A lathe chuck's three jaws must move together, 10 mm for each turn of one ring, and this is that ring. Depths are from the chuck's face, radii from its axis, in mm.

It turns on a hub 99.97 across, whose foot is 102 across down to 29.5 deep. It sits between a floor 25.5 deep and a thrust ring, R51 to 60, 47.65 deep, inside a 186 cavity. Jaw teeth reach from 25 to 30 deep, are 5 thick at 10 pitch, with an inner flank hollowed to R95 and an outer one rounded to R50. They work between about R52 and R92, each jaw pushed with 18 kN.

Three ten-tooth bevel pinions drive it at 6:1 from behind: module 3, pressure angle 30.7°, axes 56 deep, teeth 5 thick at the pitch line, from R68 to 90. One may carry 156 N m. The ring must balance by itself at 1,800 rpm. 1,500 a year.

Sliding under 18 kN a jaw calls for a hard skin on a tough core, so this is a forged ring of 16MnCr5, case-hardened. It is 184 across and 22 thick, which leaves 0.15 mm of end play.

The spiral has three and a half turns, 4.8 wide and 5 high. That leaves 5.2 mm grooves for the 5 mm jaw teeth. It is built from 60 degree arcs that join smoothly. Its flanks are finish-milled, and the bore is ground true to them after hardening.

The back has 60 bevel teeth. Their flanks are straight, so a form cutter of about 60 degrees included angle makes them, and 0.3 mm of backlash allows for distortion in the quench.

The spiral leaves one side heavy. A relief in the rear land, between R53 and 60, 6 deep over 140 degrees plus rounded ends, removes about 49 g at 42 mm, which is about 2,050 g mm, on that side. The rest of the land still runs on the thrust ring.

The part in CadQuery (millimetres):

```python
"""Scroll. z = 0 is the apex of the bevel gears, 56 deep on the chuck's axis, and +z points toward the chuck's face."""

from math import atan2, cos, hypot, radians, sin, tan
import cadquery as cq

EDGE = 1
FLOOR = 25.5
HUB_D = 100
PINION_DEPTH = 56
PLAY = 0.05
RING_OD = 120
SCROLL_D, SCROLL_T, TROUGH_D, TROUGH_Z = 184, 22, 132, 14.5
PITCH, SPIRAL_W, SPIRAL_H, SPIRAL_R, SPIRAL_START, SPIRAL_ARCS = 10, 4.8, 5, 55, -120, 21
BALANCE_R, BALANCE_W, BALANCE_START, BALANCE_SPAN = 59, 12, -96, 140  # a relief in the back balances the spiral
MODULE, PINION_TEETH, SCROLL_TEETH = 3, 10, 60  # straight bevel pair
PRESSURE = radians(30.7)  # ten teeth need no undercut at this angle, and a 60 degree cutter forms the scroll's flanks
PINION_ADDENDUM, SCROLL_ADDENDUM, PINION_TOOTH, BACKLASH = 2.9, 2.5, 5, 0.3
GAP_SPAN = (0.72, 1.03)  # a tooth gap runs between these parts of the cone distance
SCROLL_FRONT = PINION_DEPTH - FLOOR - PLAY
SCROLL_BACK = SCROLL_FRONT - SCROLL_T
PINION_R, SCROLL_R = MODULE * PINION_TEETH / 2, MODULE * SCROLL_TEETH / 2
CONE, PINION_CONE, SCROLL_CONE = hypot(PINION_R, SCROLL_R), atan2(PINION_R, SCROLL_R), atan2(SCROLL_R, PINION_R)
SCROLL_TIP_SLOPE = tan(PINION_CONE - atan2(SCROLL_ADDENDUM, CONE))


def on_circle(radius, angle):
    return cq.Vector(radius * cos(radians(angle)), radius * sin(radians(angle)))


def turned(profile):
    """A solid of revolution about Z from (radius, z) corners."""
    return cq.Workplane("XZ").polyline(profile).close().revolve(360, (0, 0, 0), (0, 1, 0))


def spiral_arc(k):
    """Centre, radius and start angle of an arc of the spiral, which grows anticlockwise in six tangent arcs a turn."""
    start = SPIRAL_START + 60 * k
    return on_circle(PITCH / 6, start + 120), SPIRAL_R + k * PITCH / 6, start


def band(arcs, span, width, z):
    """Outline at height z of a round-ended band along tangent arcs of equal span."""
    half = width / 2
    centre, radius, start = arcs[0]
    first = centre + on_circle(radius + half, start)
    start_cap = centre + on_circle(radius, start) + on_circle(half, start - 90)
    outline = cq.Workplane("XY", origin=(0, 0, z)).moveTo(first.x, first.y)
    for centre, radius, start in arcs:
        outline = outline.threePointArc(centre + on_circle(radius + half, start + span / 2),
                                        centre + on_circle(radius + half, start + span))
    centre, radius, start = arcs[-1]
    end = start + span
    outline = outline.threePointArc(centre + on_circle(radius, end) + on_circle(half, end + 90),
                                    centre + on_circle(radius - half, end))
    for centre, radius, start in reversed(arcs):
        outline = outline.threePointArc(centre + on_circle(radius - half, start + span / 2),
                                        centre + on_circle(radius - half, start))
    return outline.threePointArc(start_cap, first).close()


def scroll_flank():
    """The flank of the scroll, which is nearly a crown wheel and has straight flanks."""
    return [(h, (PINION_TOOTH + BACKLASH) / 2 + h * tan(PRESSURE)) for h in (-PINION_ADDENDUM, SCROLL_ADDENDUM * 1.2)]


def gap_section(flank, cone, size=1):
    """Section of a tooth gap with a full round root, square to the pitch cone."""
    along = cq.Vector(sin(cone), 0, cos(cone))
    (root_h, root_w), (tip_h, tip_w) = [(h * size, w * size) for h, w in flank]
    plane = cq.Plane(origin=along * (CONE * size), xDir=(along.z, 0, -along.x), normal=along)
    return (
        cq.Workplane(plane)
        .moveTo(2 * MODULE * size, 0)
        .lineTo(tip_h, tip_w)
        .lineTo(root_h, root_w)
        .tangentArcPoint((root_h, -root_w), relative=False)
        .lineTo(tip_h, -tip_w)
        .close()
        .val()
    )


def tooth_gap(flank, cone):
    return cq.Solid.makeLoft([gap_section(flank, cone, size) for size in GAP_SPAN], True)


bore, rim, trough, ring, c = HUB_D / 2, SCROLL_D / 2, TROUGH_D / 2, RING_OD / 2, EDGE / 2
floor = SCROLL_FRONT - SPIRAL_H
blank = turned([(bore + EDGE, floor), (bore, floor - EDGE), (bore, SCROLL_BACK + c), (bore + c, SCROLL_BACK), (ring, SCROLL_BACK),
                (ring, TROUGH_Z), (trough, TROUGH_Z), (trough, trough * SCROLL_TIP_SLOPE), (rim, rim * SCROLL_TIP_SLOPE), (rim, floor)])
gap = tooth_gap(scroll_flank(), SCROLL_CONE)
gaps = cq.Workplane("XY").polarArray(0, 0, 360, SCROLL_TEETH).eachpoint(lambda loc: gap.moved(loc))

# for want of a spiral grinder the flanks are finish-milled
spiral = band([spiral_arc(k) for k in range(SPIRAL_ARCS)], 60, SPIRAL_W, floor).extrude(SPIRAL_H)
relief = band([(cq.Vector(0, 0, 0), BALANCE_R, BALANCE_START)], BALANCE_SPAN, BALANCE_W, SCROLL_BACK).extrude(TROUGH_Z - SCROLL_BACK)

result = blank.union(spiral).cut(relief).cut(gaps)
```
